A slope mower's fuel tank is long and low, with its tap in the middle of the floor. Two of these walls, one on each side of the tap, keep fuel round it when the machine works across a bank.

Datum: the tank's inside lower front edge.

- Inside, the tank is 91 mm deep from front to back and 133 mm high. It is of 2 mm stainless steel 304; floor and front meet in a 2 mm inside radius.
- The back panel goes on last and closes the tank. It has a slot for this part, 2.3 mm wide, from 2.9 to 113.1 mm up.
- A weld-in non-return valve, 14 mm body and 18 mm collar, passes fuel toward the tap. Its middle is 44.5 mm back and 10 mm up.
- The filler is between the two walls, and the tank's ends must fill from there.
- Petrol, vibration. 100 a year.

The wall must hold fuel back on a slope and let it over during filling. It is 113 mm high, which leaves 20 mm under the tank's roof for fuel to spill into the ends.

Nobody can weld inside once the back is on. The rear edge therefore carries a tongue, 110 mm high and as long as the back panel is thick. It fills the slot and is welded shut from outside, which also seals it.

The sheet is 2 mm stainless 304, the tank's own steel, so it welds without trouble and needs no coating in petrol. The lower front corner has a 2 mm radius to sit in the tank's bend.

A 14.2 mm hole takes the valve. So low down, it lets the uphill end drain almost empty into the sump. Outline and hole come from one laser cut, with no bending.

CAD program (CadQuery, mm):

```python
"""Tank baffle."""

import cadquery as cq

SKIN = 2
TANK_FRONT = 349
TANK_BACK = 442
TANK_LOW = 388
TANK_Y = (TANK_FRONT + TANK_BACK) / 2
BAFFLE_TOP = 503
BAFFLE_SILL = 393
VALVE = (14, 9, 18, 24)
VALVE_Z = 400


def make_tank_baffle():
    """Its tongue is welded shut in the back's slot from outside; in filling, fuel spills over its top.

    x runs toward the tank's back and y up; the tank's inside lower front edge is at x = 351, y = 390.
    """
    front, low, tongue = TANK_FRONT + SKIN, TANK_LOW + SKIN, TANK_BACK + SKIN
    return (
        cq.Workplane("XY")
        .polyline([(front, low), (TANK_BACK, low), (TANK_BACK, BAFFLE_SILL), (tongue, BAFFLE_SILL), (tongue, BAFFLE_TOP), (front, BAFFLE_TOP)])
        .close()
        .moveTo(TANK_Y, VALVE_Z)
        .circle(VALVE[0] / 2 + 0.1)
        .extrude(SKIN / 2, both=True)
        .edges("|Z").edges("<X").edges("<Y")
        .fillet(SKIN)
    )


result = make_tank_baffle()
```
